- Guides two soft air tubes, each 5 mm across, along the outside of a moving robot arm so that they don't swing into a joint.
- It sits on a flat face, over a single M3 thread. From that thread, the tubes' centres lie at 8 and 13.5 mm, side by side.
- The tubes must be free to slide lengthwise as the joints move, and it must be possible to lay them in from the side, without threading their ends through.
- The M3 screw's head is 5.7 mm across and must be reached from above.
- Load: only the pull of the loose tubes. Indoors, dry, touched by students.
- Three on each arm, 60 a year.

Because the tubes are laid in from the side, the clip is an arch that is open toward the face it sits on. The tubes go down first, and one screw closes the arch over them.

The opening is 11.1 mm wide and 5.6 mm high. Two tubes side by side take 10.5 × 5 mm, so they slide without being squeezed. The walls are 2 mm, and the arch's corners are rounded inside and out.

The screw goes through a tail 3 mm thick, clear of the arch, where a key reaches it. The clip is 14 mm wide, which keeps the tubes straight through it.

I print it in PETG. It lies on its side, so that the layers run round the arch; standing up, the arch would be pulled apart between layers when the tubes tug.

CAD program (CadQuery, mm):

```python
"""Tube clip."""

import cadquery as cq

CLEAR = {2.5: 2.9, 3: 3.4, 4: 4.5, 5: 5.5, 6: 6.6}
WALL = 3
CLIP_W = 14
CLIP_TAIL = 4
CLIP_WALL = 2
CLIP_ARCH = 5.6
CLIP_TUBES = (8, 13.5)


def strip(x0, x1, z0, z1):
    """A block across the full width of the clip."""
    return (
        cq.Workplane("XZ")
        .center((x0 + x1) / 2, (z0 + z1) / 2)
        .rect(x1 - x0, z1 - z0)
        .extrude(CLIP_W / 2, both=True)
    )


tail = strip(-CLIP_TAIL, CLIP_TUBES[0], 0, WALL)
arch = strip(
    CLIP_TUBES[0] - CLIP_ARCH / 2 - CLIP_WALL,
    CLIP_TUBES[1] + CLIP_ARCH / 2 + CLIP_WALL,
    0,
    CLIP_ARCH + CLIP_WALL,
).edges("|Y and >Z").fillet(2 * CLIP_WALL)
tunnel = strip(
    CLIP_TUBES[0] - CLIP_ARCH / 2,
    CLIP_TUBES[1] + CLIP_ARCH / 2,
    -CLIP_ARCH,
    CLIP_ARCH,
).edges("|Y").fillet(CLIP_WALL)
screw_hole = cq.Workplane("XY").circle(CLEAR[3] / 2).extrude(WALL)

result = tail.union(arch).cut(tunnel).cut(screw_hole)
```
